Two counter-turning propellers drive one water jet in each wing of an underwater vehicle, and this one turns anticlockwise, seen from its inlet, to push towards that inlet; it must also work in reverse. It runs in a 60 mm throat 24 mm long on a motor that gives 0.3 N·m at 4,500 rpm and 0.45 N·m for seconds, and its share is 24 N with the jet at 4.3 m/s. The 6 mm shaft has a flat 2.25 mm from its axis and stands 19 mm out of the motor's 32 mm end face, a 19 mm spinner with a 4 mm deep recess for the shaft's end clamps the hub, and 60 are needed a year in sea water.

Pitch comes from the jet: 75 mm at 75 turns a second is 5.6 m/s, which leaves about a quarter for slip at 4.3 m/s. The helix is right-handed, and the blade section is alike at both edges because the propeller also runs in reverse.

Six blades reach 58.5 mm, 0.75 mm from the throat. They thicken from 1.4 mm at the tip to about 2.3 mm at the hub. There a blade's 4.7 N, acting 11.5 mm out, gives 54 N·mm on the 6.0 mm³ of a round-edged section: 9 MPa.

The hub is 16 mm high, so the shaft ends 3 mm above it, inside the spinner's recess. It widens to 29 mm at the motor. The bore's flat takes the torque at 3 × 300/(16 × 1.95²) = 15 MPa, and 22 MPa at the peak. Resin printing makes the twisted blades in one piece without a mould.

CAD program (CadQuery, mm):

```python
"""Small propeller right."""

import math
import cadquery as cq

MOTOR_D = 32
SHAFT_D = 6
SHAFT_FLAT = 2.25
HUB_HIGH = 16
SMALL_PROP = dict(hub=19, tip=58.5, blades=6, pitch=75, rows=((7, 7, 2.4), (16, 10, 2), (24, 13, 1.6), (30, 13, 1.4)))  # rows: radius, chord, thickness


def propeller(hub, tip, blades, pitch, rows, hand):
    foot = max(hub, MOTOR_D - 3) / 2
    sections = []
    for r, chord, thick in rows:
        angle = hand * math.degrees(math.atan(pitch / (2 * math.pi * max(r, hub / 2 + 2))))
        section = cq.Workplane("YZ", origin=(r, 0, HUB_HIGH / 2 + 1.5)).slot2D(chord, thick, angle)
        sections.append(section.val())
    blade = cq.Workplane(obj=cq.Solid.makeLoft(sections))

    prop = (
        cq.Workplane("XZ")
        .polyline([(0, 0), (foot, 0), (foot, 1), (hub / 2, 4), (hub / 2, HUB_HIGH), (0, HUB_HIGH)])
        .close()
        .revolve(360, (0, 0, 0), (0, 1, 0))
    )
    for i in range(blades):
        prop = prop.union(blade.rotate((0, 0, 0), (0, 0, 1), i * 360 / blades))
    prop = prop.intersect(cq.Workplane("XY").circle(tip / 2).extrude(1.5 * HUB_HIGH, both=True))

    flat = (
        cq.Workplane("XY", origin=(SHAFT_FLAT + 0.1, 0, 0))
        .box(2, SHAFT_D, HUB_HIGH, centered=(False, True, False))
    )
    shaft = cq.Workplane("XY").circle(SHAFT_D / 2 + 0.1).extrude(HUB_HIGH).cut(flat)
    return prop.cut(shaft)


result = propeller(**SMALL_PROP, hand=1)
```
